The heel end of a foot cradle needs a crosspiece that joins two 18 mm square steel tubes, whose inner faces are 160 mm apart, and carries the tray's rear pivot midway between them, level with the tubes' centres. The pivot is a polymer bush 12 mm in outer diameter and 5 mm long with its flange, and takes up to 160 N from the foot, and besides that the counterforce when the roll meets its stop. The same piece must end the tray's roll at 25 degrees each way: a tab of the tray, 12 mm wide, reaches through its plane 40 to 44 mm below the pivot and may press sideways with a moment of 10 N m; 200 a year, indoors.

Pivot and stops lie in one plane, so one flat plate can do both, and the angle between them then comes from the cutting program and not from a fitter. I cut it by laser from 4 mm S235, which welds to the tubes and matches the length of the bush behind its flange.

Between the tubes the bar is 20 mm high. In the middle an apron hangs down and ends in two horns, one on each side of the tab. Their inner flanks are drawn parallel to the tab's side as it stands at 25 degrees, so they meet face to face. 10 N m at 42 mm is 238 N, and on 4 x 4 mm that is 15 MPa; a corner contact would cut through the paint. The pivot takes the same 238 N as counterforce. With the foot's 160 N that is 398 N at most, and on the bush's 12 x 4 mm in the plate 8 MPa, which is little for polymer and steel.

Between the horns the edge is an arc about the pivot, 2.5 mm clear of the tab. The pivot's hole is reamed to 12 mm after cutting, as a laser edge is too rough for a pressed bush.

The model, in build123d:

```python
"""Rear bar. Its apron has two horns, which the tray's tab meets at the ends of the roll."""

from collections import namedtuple
from math import cos, hypot, radians, sin
from build123d import *

Z = Vector(0, 0, 1)
UP = (Align.CENTER, Align.CENTER, Align.MIN)
LEAD = 0.3
RAIL = 18
RAIL_Y = 89
CROSS_T = 4
BUSH_D = 12
ROLL_RANGE, TAB_W, APRON_R, APRON_LOW, APRON_HALF = 25, 12, 37, -41, (50, 36)  # a tab of the sole swings between two horns of the rear bar
REAR_BAR_H = RAIL + 2
Bore = namedtuple("Bore", "at way d depth kind blind mouth pitch")


def reamed(at, way, d, depth, blind=False):
    return Bore(Vector(at), way, d, depth, "ream", blind, d + 2 * LEAD, 0)


def pilot(hole):
    """Diameter and full depth of the drill that opens a hole."""
    d = hole.d - {"drill": 0, "ream": 0.2, "tap": hole.pitch}[hole.kind]
    return round(d + 0.001, 1), hole.depth + hole.blind * 3 * hole.pitch


def on(at, way=Z):
    """A place whose z axis points the given way."""
    return Location(Plane(at, z_dir=way))


def cut_holes(holes):
    for hole in holes:
        d, depth = pilot(hole)
        with Locations(on(hole.at, hole.way)):
            Cylinder(hole.d / 2, hole.depth, align=UP, mode=Mode.SUBTRACT)
            if hole.mouth:
                Cone(hole.mouth / 2, d / 4, hole.mouth / 2 - d / 4, align=UP, mode=Mode.SUBTRACT)
            if hole.blind:
                Cylinder(d / 2, depth, align=UP, mode=Mode.SUBTRACT)
                with Locations((0, 0, depth)):
                    Cone(d / 2, 0, 0.3 * d, align=UP, mode=Mode.SUBTRACT)


REAR_BAR_HOLES = [reamed((0, 0, 0), Z, BUSH_D, CROSS_T)]

roll, end, edge = radians(ROLL_RANGE), RAIL_Y - RAIL / 2, REAR_BAR_H / 2
flank = lambda r: (TAB_W / 2 * cos(roll) + r * sin(roll), TAB_W / 2 * sin(roll) - r * cos(roll))
root, tip = flank(APRON_R), flank((TAB_W / 2 * sin(roll) - APRON_LOW) / cos(roll))
right = [root, tip, (APRON_HALF[1], APRON_LOW), (APRON_HALF[0], -edge), (end, -edge), (end, edge)]
with BuildPart() as bar:
    with BuildSketch() as plan:
        with BuildLine():
            Polyline(right + [(-x, y) for x, y in reversed(right)])
            ThreePointArc((-root[0], root[1]), (0, -hypot(*root)), root)
        make_face()
        fillet(plan.vertices().filter_by(lambda v: v.Y < -1 and abs(v.X) < end - 1), 1.5)
    extrude(amount=CROSS_T, dir=Z)
    cut_holes(REAR_BAR_HOLES)

result = bar.part
```
